Background: the base joint of a robot has a hollow reducer, so that cables can pass through its middle. A large gear round the reducer's input sleeve takes the motor's power.

Levels are from the spacer ring on which the gear rests.
- Sleeve: 100.015 mm outside, with a key 10 mm wide from level 2 to 22. The key's top is 52.5 mm from the axis.
- A ball bearing, 100 × 125 × 13, lies above with its face at level 25. Only its inner ring may be touched; it needs a shoulder of 105 mm.
- Driving pinion: module 2.5, 28 teeth, 20°, from level −2 to 24, with 160 mm between axes.
- Housing room: 268 mm across.
- 56 N m rated, 141 N m peak, reversing, up to 1020 rpm, in grease.
- Yearly need: 300.

The centre distance asks for 100 teeth: 2.5 × (100 + 28) / 2 = 160. The tips reach 255, which leaves 6.5 mm to the housing all round.

At peak the tooth force is 141 / 0.125 = 1130 N, about 460 MPa on the flanks before load factors. The load is modest, but the rim runs at 13 m/s and wants accurate teeth. Quenching a ring this large after cutting would distort it. So it is turned from tempered 42CrMo4, ground in its 100 mm bore, hobbed on that bore and nitrided.

The toothed disc is 22 thick and plain. A 3 mm hub, 105 across, makes up the height to the bearing and touches only its inner ring. The keyway's roof lies 52.8 from the axis, just outside the hub's 52.5 radius. It therefore runs open through the hub and leaves no thin, brittle skin.

The model, in build123d:

```python
"""J1 centre gear."""

import math
from dataclasses import dataclass
from functools import cache
from build123d import *

def polar(radius, angle, centre=(0, 0)):
    return (centre[0] + radius * math.cos(math.radians(angle)), centre[1] + radius * math.sin(math.radians(angle)))


def box_of(a0, a1, b0, b1):
    return [(a0, b0), (a1, b0), (a1, b1), (a0, b1)]


def point(side, level, spot=(0, 0)):
    xyz = list(spot[:2])
    xyz.insert("XYZ".index(side[-1]), level)
    return Vector(*xyz)


@dataclass(frozen=True)
class Key:
    """DIN 6885 A. sunk: its depth in the shaft."""

    shaft: float
    width: float
    height: float
    sunk: float
    length: float

    @property
    def floor(self):
        return self.shaft / 2 - self.sunk

    @property
    def roof(self):
        return self.floor + self.height + 0.3


@dataclass(frozen=True)
class Gear:
    """A spur gear: teeth from z = 0 to face, then its hub."""

    module: float
    teeth: int
    face: float
    bore: float
    hub: float
    length: float
    key: Key = None

    @property
    def radius(self):
        return self.module * self.teeth / 2


SHOULDER = (150, 565)
UPPER_ARM = 870
POSE = {"J1": -75, "J2": 14, "J3": 52, "J4": -142.5, "J5": 42, "J6": -28}
BACKLASH = 0.04
LARGE_KEY = Key(32, 10, 8, 5, 40)
J3_KEY = Key(24, 8, 7, 4, 32)
SMALL_KEY = Key(14, 5, 5, 3, 20)
J1_SLEEVE_KEY = Key(100, 10, 6, 3.5, 20)
J1_WHEEL = Gear(2.5, 100, 22, 100, 105, 25, J1_SLEEVE_KEY)
J1_PINION = Gear(2.5, 28, 26, 32, 50, 56, LARGE_KEY)
J3_PINION = Gear(2, 25, 21, 24, 38, 43, J3_KEY)
J4_PINION = Gear(1.5, 24, 16, 14, 26, 71, SMALL_KEY)
J5_PINION = Gear(1.5, 28, 16, 14, 26, 52, SMALL_KEY)
J6_PINION = Gear(1.5, 26, 16, 14, 26, 32, SMALL_KEY)
PINIONS = {"J1": J1_PINION, "J3": J3_PINION, "J4": J4_PINION, "J5": J5_PINION, "J6": J6_PINION}  # their teeth are chamfered, to slide into mesh
PLATE = 30
ELBOW_LUG_FACE = 117
PLANES = {"X": Plane.YZ, "Y": Plane.XZ, "Z": Plane.XY}
SUBTRACT = Mode.SUBTRACT


def outline(corners, radius=0, plane=Plane.XY):
    """A polygon with rounded corners; a corner's third number is its own radius."""
    if sum(p[0] * q[1] - q[0] * p[1] for p, q in zip(corners, corners[1:] + corners[:1])) < 0:
        corners = corners[::-1]
    with BuildSketch(plane, mode=Mode.PRIVATE) as sketch:
        Polygon(*[corner[:2] for corner in corners], align=None)
        for a, b, *own in corners:
            if size := own[0] if own else radius:
                fillet(sketch.vertices().sort_by_distance((a, b, 0))[0], size)
    return sketch.sketch.face()


def plane_at(axis, level):
    return Plane(point(axis, level), PLANES[axis].x_dir, PLANES[axis].z_dir)


def prism(axis, start, end, corners, radius=0, taper=0, grow=0, mode=Mode.ADD):
    """Extrudes an outline along an axis; taper narrows it toward its end."""
    face, way = outline(corners, radius, plane_at(axis, start)), point(axis, 1 if end > start else -1)
    if grow:
        face = Face(face.outer_wire().offset_2d(grow))
    return extrude(face if face.normal_at().dot(way) > 0 else -face, abs(end - start), taper=taper, mode=mode)


def turned(profile, axis="Z", spot=(0, 0), mode=Mode.ADD):
    """Revolves (radius, level) corners about an axis."""
    origin, way, out = point(axis, 0, spot), point(axis, 1), point(axis, 0, (1, 0))
    return revolve(outline(profile, 0, Plane(origin, out, out.cross(way))), Axis(origin, way), mode=mode)


def keyway(key, start, end):
    prism("Z", start, end, box_of(0, key.roof, -key.width / 2, key.width / 2), mode=SUBTRACT)


STOP_PAD = (36, 26, 6)


def broken(profile):
    """A profile whose corners with a third number are chamfered by it."""
    corners = []
    for before, (r, level, *size), after in zip(profile[-1:] + profile, profile, profile[1:] + profile[:1]):
        here = Vector(r, level)
        corners += [here + (Vector(*p[:2]) - here).normalized() * size[0] for p in (before, after)] if size else [here]
    return [(round(p.X, 4), round(p.Y, 4)) for p in corners]


def gap_flank(module, teeth, backlash, tip=1):
    """One side of a tooth gap as (radius, angle from the gap's middle): three points of the root fillet, then two more of the involute."""
    pitch, pressure = module * teeth / 2, math.radians(20)
    base, root = pitch * math.cos(pressure), pitch - 1.25 * module

    def on_flank(r):
        angle = math.acos(min(base / r, 1))
        return r, (math.pi / 2 + backlash) * module / 2 / pitch - (math.tan(pressure) - pressure) + math.tan(angle) - angle

    foot, floor = on_flank(root + 0.42 * module), 0.12 * module / pitch
    flank = [(root, floor), (root + 0.11 * module, 0.33 * floor + 0.67 * foot[1]), foot, on_flank(pitch), on_flank(pitch + tip * module)]
    return [(r, math.degrees(angle)) for r, angle in flank]


def gear_blank(gear):
    tip, hole = gear.radius + gear.module, gear.bore / 2
    hub = [(gear.hub / 2, gear.face), (gear.hub / 2, gear.length, 0.4)] if gear.hub else []
    lip = [(hole, 2), (hole - 2, 2), (hole - 2, 0)] if not gear.key else [(hole, 0, 0.4)]
    lead = (gear.module,) * (gear in PINIONS.values())
    return broken([(tip, 0, *lead), (tip, gear.face), *hub, (hole, gear.length, 0.4), *lip])


def toothed(module, teeth, backlash=BACKLASH, tip=1):
    """The face of a gear or spline, with a gap on its X axis."""
    flank, step = gap_flank(module, teeth, backlash, tip), 360 / teeth
    with BuildSketch(mode=Mode.PRIVATE) as wheel:
        with BuildLine():
            for k in range(teeth):
                rising = [polar(r, k * step + angle) for r, angle in flank]
                falling = [polar(r, (k + 1) * step - angle) for r, angle in flank]
                arcs = [Edge.make_three_point_arc(*side[i:i + 3]) for side in (rising, falling) for i in (0, 2)]
                add([*arcs, Edge.make_line(rising[-1], falling[-1]), Edge.make_line(falling[0], polar(flank[0][0], (k + 1) * step + flank[0][1]))])
        make_face()
    return wheel.sketch


@cache
def spur_gear(gear):
    with BuildPart() as wheel:
        with BuildSketch():
            add(toothed(gear.module, gear.teeth))
            Circle(gear.radius - 2 * gear.module, mode=SUBTRACT)
        extrude(amount=gear.face)
        if gear in PINIONS.values():
            turned([(gear.radius, 0), (gear.radius + 2 * gear.module, 0), (gear.radius + 2 * gear.module, 2 * gear.module)], mode=SUBTRACT)
        turned([(min(r, gear.radius - 1.5 * gear.module), z) for r, z in gear_blank(gear)])
        if gear.key:
            keyway(gear.key, 0, gear.length)
    return wheel.part


BASE = Pos(0, 0, PLATE) * Rot(0, 0, 180)
TURRET = BASE * Rot(0, 0, POSE["J1"])
J2_FRAME = TURRET * Pos(SHOULDER[0], 0, SHOULDER[1])
ARM = J2_FRAME * Rot(0, POSE["J2"], 0)
J3_FRAME = ARM * Pos(0, 0, UPPER_ARM)
ELBOW = J3_FRAME * Rot(0, -POSE["J3"], 0)


def on_flank(inner, outer, hand):
    """For another part of the robot. The gear doesn't use it: gap_flank has its own on_flank."""
    along = (point("Y", 0, outer) - point("Y", 0, inner)).normalized()
    return ELBOW * Plane(point("Y", ELBOW_LUG_FACE - STOP_PAD[1] / 2, outer) - along * (STOP_PAD[0] / 2 + 8), along, along.cross(Vector(0, hand, 0))).location


result = spur_gear(J1_WHEEL)
```
